- Holds one waterproof servo that swings a fin ray.
- Datum: the shaft's axis where it crosses the ray's centre line. x runs out along the ray, y along the shaft toward the servo, z square to both.
- Servo case: 40 × 20 in x and z, corner radius 2.5, centred at x = −10. It starts at y = 11.
- Its ears' front faces lie at y = 21, with holes at x = −34 and 14, z = ±5, for M4.
- Mounting face: x = −42. Two M4 screws come through it from behind at y = 8, z = ±8.
- From y = 11 a hood surrounds the drive: 31 high inside, with a round end of 15.5 radius centred at x = 9.
- Stall torque is 4.9 N m.
- Flooded, chlorinated water. Thirty-five a year.

The servo drops through a window from behind and is screwed by its ears, so it can be changed without disturbing the mounting. The window is 40.6 × 20.6 mm, 0.3 mm clear all round.

Above and below it 3.7 mm of the 28 mm high web remain. The ear screws pass on the stall torque as a couple 48 mm apart: 4,900 / 48 = 102 N at each end. The outer end's force crosses the window through both strips, 51 N each, and bends them into an S over 40.6 mm: 51 × 20.3 = 1,035 N mm on 6 × 3.7² / 6 = 13.7 mm³, or 76 MPa. Tension and compression along the strips add 5 MPa. That makes about 80 MPa, a third of the 240 MPa at which 6061-T6 yields.

A bent sheet thin enough to fold would give the ear screws little thread. The bracket is therefore milled from 6061 bar, with a 6 mm web tapped M4 and a 5 mm foot.

The web ends at x = 20. A square corner there would lie 17.8 mm from the hood's centre and strike its 15.5 mm radius. With 10 mm corners the web stays 1.4 mm clear. Anodising protects it from pool water, except in the tapped holes, where the stainless screws wear through it. They are set with medium threadlocker, which keeps the water out of the threads.

The model, in FreeCAD:

```python
"""Servo bracket."""

import FreeCAD as App
import Part
from FreeCAD import Vector

HULL_X = 92  # half the hull's width
SHAFT_X = 140
SHAFT_OUT = SHAFT_X - HULL_X  # from the hull's side to the shaft
SERVO_L = 40
SERVO_W = 20
SERVO_R = 2.5
SERVO_X = -10
EAR_Y = 21
EAR_HOLES = [(SERVO_X + i * 24, k * 5) for i in (-1, 1) for k in (-1, 1)]  # standard 48 x 10
PLATE_T = 6
FOOT_X = PLATE_T - SHAFT_OUT  # the mounting face, on a plate 6 thick on the hull's side
BRACKET_T, BRACKET_H, BRACKET_TIP, BRACKET_R, FOOT_L, FOOT_T = 6, 28, 20, 10, 20, 5
WINDOW_PLAY = 0.3
FOOT_HOLES = [(8, -8), (8, 8)]  # y, z
AFT = Vector(0, 1, 0)


def block(x, y, z):
    """A box between limits."""
    return Part.makeBox(x[1] - x[0], y[1] - y[0], z[1] - z[0], Vector(x[0], y[0], z[0]))


def about(middle, size):
    return middle - size / 2, middle + size / 2


def bore(points, out, d, depth):
    """Round holes that run in from each point, with out pointing out of the face."""
    return [Part.makeCylinder(d / 2, depth, point, out * -1) for point in points]


web_y = (EAR_Y - BRACKET_T, EAR_Y)
web = block((FOOT_X, BRACKET_TIP), web_y, about(0, BRACKET_H))
tip_corners = [
    e for e in web.Edges
    if abs(e.CenterOfMass.x - BRACKET_TIP) < 0.01 and abs(e.CenterOfMass.z) > 1
]
web = web.makeFillet(BRACKET_R, tip_corners)

window = block(
    about(SERVO_X, SERVO_L + 2 * WINDOW_PLAY),
    web_y,
    about(0, SERVO_W + 2 * WINDOW_PLAY),
)
window_corners = [e for e in window.Edges if abs(e.CenterOfMass.y - sum(web_y) / 2) < 0.01]
window = window.makeFillet(SERVO_R + WINDOW_PLAY, window_corners)

foot = block((FOOT_X, FOOT_X + FOOT_T), (EAR_Y - FOOT_L, EAR_Y), about(0, BRACKET_H))
bracket = web.cut(window).fuse(foot).removeSplitter()

holes = bore([Vector(x, EAR_Y, z) for x, z in EAR_HOLES], AFT, 4, BRACKET_T)  # M4
holes += bore([Vector(FOOT_X, y, z) for y, z in FOOT_HOLES], Vector(-1, 0, 0), 4, FOOT_T)  # M4
for hole in holes:
    bracket = bracket.cut(hole)

result = bracket
Part.show(result)
```
